A return spring surrounds a hardened 16 mm guide rod in a boring machine, and this part carries the spring's lower end. It stands on the rod support's flat top, 28 mm across. Measured up from that top, the spring must start at 35 mm. The spring is wound from 2.4 mm wire, 27 mm outside and 22.2 mm inside, and pushes with 93 N at rest and 162 N at full stroke. During assembly the rod hangs free without its support, and the part must then hold the 93 N by itself at any point on the rod. The shop is dry but dusty; 2,000 are used a year.

In service the part is only a spacer in compression, but in assembly it must grip a smooth, hard rod. A turned sleeve with one radial M5 set screw does both. The 16.1 mm bore slides on the rod, and the 27 mm outside matches the spring and stays within the support's top.

That leaves a wall of 5.45 mm, enough for a 5 mm long set screw to sit below the surface. Its hold on the hard rod is to be tried at 93 N; once the sleeve stands on the support, the screw no longer carries the spring.

The body is 35 mm long. Above it a 21.8 mm spigot, 4 mm high, centres the spring with 0.4 mm of play and keeps the coils off the rod.

Free-cutting steel 11SMnPb30 suits the turning and the small thread. Zinc plating protects it.

The model, in FreeCAD:

```python
"""Spring seat."""

import FreeCAD as App
import Part
from FreeCAD import Vector

SEAT_D, SEAT_BORE, SEAT_H, SEAT_SCREW = 27, 16.1, 35, 27
SPIGOT_D, SPIGOT_H = 21.8, 4  # centres a spring's end

body = Part.makeCylinder(SEAT_D / 2, SEAT_H)
rims = [e for e in body.Edges if isinstance(e.Curve, Part.Circle)]
body = body.makeChamfer(0.5, rims)

spigot = Part.makeCylinder(SPIGOT_D / 2, SPIGOT_H, Vector(0, 0, SEAT_H))
bore = Part.makeCylinder(SEAT_BORE / 2, SEAT_H + SPIGOT_H + 2, Vector(0, 0, -1))
body = body.fuse(spigot).cut(bore)

screw = Part.makeCylinder(5 / 2, SEAT_D, Vector(0, 0, SEAT_SCREW), Vector(1, 0, 0))

result = body.cut(screw)
Part.show(result)
```
